The barrel houses a metronome's mainspring and drives the escape shaft. Distances are from the inner face of the right frame plate, along the winding arbor.

- It turns on the arbor, ground to 5.96 mm. The arbor's 9 mm core lies between 4.6 and 10.8 mm.
- The mainspring is 0.15 × 6 mm and 2.6 m long. Its inner end is on the core. Its outer end is a small hook that needs an edge at the wall.
- The pinion has 10 teeth of module 0.5, 20° pressure angle and a profile shift of +0.4. It lies 26.5 mm away, between 1.5 and 5.4 mm. The barrel must turn it 9.6 times per turn.
- A steel lid 1 mm thick closes the side away from the plate, for good.
- Spring torque is 24 N mm, but a forced key can bring 300 N mm.
- Room: 26 mm radius, but 24.6 mm toward the pinion's 3.7 mm shaft; 16 mm length.
- 100,000 a year.

Spring house and gear are one zinc die casting, which saves a joint and keeps the teeth true to the bore. A ratio of 9.6 on a 10-tooth pinion means 96 teeth, with a shift of −0.4 to match the pinion's +0.4 at the standard 26.5 mm centres.

The gear is the barrel's 2.4 mm floor. A forced key puts 300/24 = 12.5 N on a tooth, which is little for that width. The wall is 1.5 mm thick round a room of 20 mm radius. A slot through it gives the spring's hook its edge.

The bore is cast small and reamed to 6.00 mm, centred by the teeth, so the mesh keeps its depth. A boss on the outside lengthens the bearing to 4.2 mm and ends 0.2 mm short of the plate. After the lid is laid in, the rim is rolled over it.

The model, in FreeCAD:

```python
"""Barrel. z = 0 is the lid's outer face, 12 mm from the right frame plate, and z runs along the arbor toward that plate."""

import FreeCAD as App
import Part
from FreeCAD import Vector
from math import acos, atan2, cos, degrees, pi, radians, sin, sqrt, tan

LEAN, PIVOT = 10, Vector(0, -38.9, 53)
ROD = Vector(0, sin(radians(LEAN)), cos(radians(LEAN)))
SQUARE = Vector(0, -cos(radians(LEAN)), sin(radians(LEAN)))
PLATE_X = 22.5
ARBOR = Vector(6, 37, 0)
MODULE, GEAR_TEETH, PINION_TEETH, SHIFT = 0.5, 96, 10, 0.4
WHEEL_BELOW = 19
BARREL_X, BARREL_H, BARREL_R, BARREL_WALL, GEAR_W, LID_T = 10.5, 10, 21.5, 1.5, 2.4, 1
ARBOR_SEAT = 6
MAIN_T = 0.15
CENTRES = MODULE * (GEAR_TEETH + PINION_TEETH) / 2
ARBOR_SEEN = Vector(0, ARBOR.x, ARBOR.y) - PIVOT
WHEEL_Z = ARBOR_SEEN.dot(SQUARE) + sqrt(CENTRES**2 - (WHEEL_BELOW + ARBOR_SEEN.dot(ROD)) ** 2)


def beside(y, z):
    """A point given along (y) and square to (z) the metronome's leaning pendulum rod, as seen along the arbor; it places the pinion."""
    p = PIVOT + ROD * y + SQUARE * z
    return Vector(p.y, p.z, 0)


def polar(r, angle, z):
    return Vector(r * cos(radians(angle)), r * sin(radians(angle)), z)


ESCAPE = beside(-WHEEL_BELOW, WHEEL_Z)
MESH = degrees(atan2((ARBOR - ESCAPE).y, (ARBOR - ESCAPE).x))


def turned(profile):
    """A round piece from its (radius, z) outline."""
    points = [Vector(r, 0, z) for r, z in profile]
    face = Part.Face(Part.makePolygon(points + points[:1]))
    return face.revolve(Vector(0, 0, 0), Vector(0, 0, 1), 360)


def gear(teeth, shift, backlash, width, z, phase=0):
    """Involute teeth of 20 degrees, the first centred on the angle phase."""
    pitch = MODULE * teeth / 2
    base, root, tip = pitch * cos(radians(20)), pitch + MODULE * (shift - 1.25), pitch + MODULE * (shift + 1)
    involute = lambda r: tan(acos(base / max(r, base))) - acos(base / max(r, base))
    half = lambda r: degrees((MODULE * (pi / 2 + 2 * shift * tan(radians(20))) - backlash) / (2 * pitch) + involute(pitch) - involute(r))
    radii = (root, (root + tip) / 2, tip)
    flanks = []
    for k in range(teeth):
        a = phase + 360 * k / teeth
        flanks.append([polar(r, a - half(r), z) for r in radii])
        flanks.append([polar(r, a + half(r), z) for r in radii[::-1]])
    edges = []
    for flank, following in zip(flanks, flanks[1:] + flanks[:1]):
        edges.append(Part.Arc(*flank).toShape())
        edges.append(Part.LineSegment(flank[2], following[0]).toShape())
    return Part.Face(Part.Wire(edges)).extrude(Vector(0, 0, width))


HOOK_R = 0.9  # the mainspring's end hooks round the barrel's wall
LID_R = BARREL_R - 0.9


def barrel_room():
    inside, floor = BARREL_R - BARREL_WALL, BARREL_H - GEAR_W
    room = turned([(0, 0), (LID_R, 0), (LID_R, LID_T), (inside, LID_T), (inside - 0.2, floor), (0, floor)])
    room = room.makeFillet(0.3, [e for e in room.Edges if e.BoundBox.ZMin > floor - 0.01])
    y = HOOK_R - MAIN_T / 2 - 0.08
    # takes the mainspring's outer end
    outline = [(y - 0.12, -1), (y + 1.9, -1), (y + 1.7, floor), (y, floor), (y - 0.12, -1)]
    slot = Part.Face(Part.makePolygon([Vector(inside - 1, v, w) for v, w in outline]))
    slot = slot.extrude(Vector(BARREL_WALL + 1.2, 0, 0))
    return room.fuse(slot)


def make_barrel(staked=True, stock=0):
    """Its rim is rolled over the lid."""
    lip, height = (LID_R - 0.5, 0.6) if staked else (LID_R, 0.9)
    floor, top = BARREL_H - GEAR_W, PLATE_X - 0.2 - BARREL_X
    drum = turned([(0, 0), (lip, 0), (lip, -height), (BARREL_R, -height), (BARREL_R, 0), (BARREL_R + 0.15, floor), (0, floor)])
    boss = turned([(0, BARREL_H), (5, BARREL_H), (4.8, top), (0, top)])
    teeth = gear(GEAR_TEETH, -SHIFT, 0.08, GEAR_W, floor, MESH + 180 / GEAR_TEETH)
    barrel = drum.fuse(teeth).fuse(boss).removeSplitter()
    barrel = barrel.cut(barrel_room().removeSplitter())
    barrel = barrel.cut(Part.makeCylinder(ARBOR_SEAT / 2 - stock, PLATE_X))
    return barrel.removeSplitter()


result = make_barrel()
Part.show(result)
```
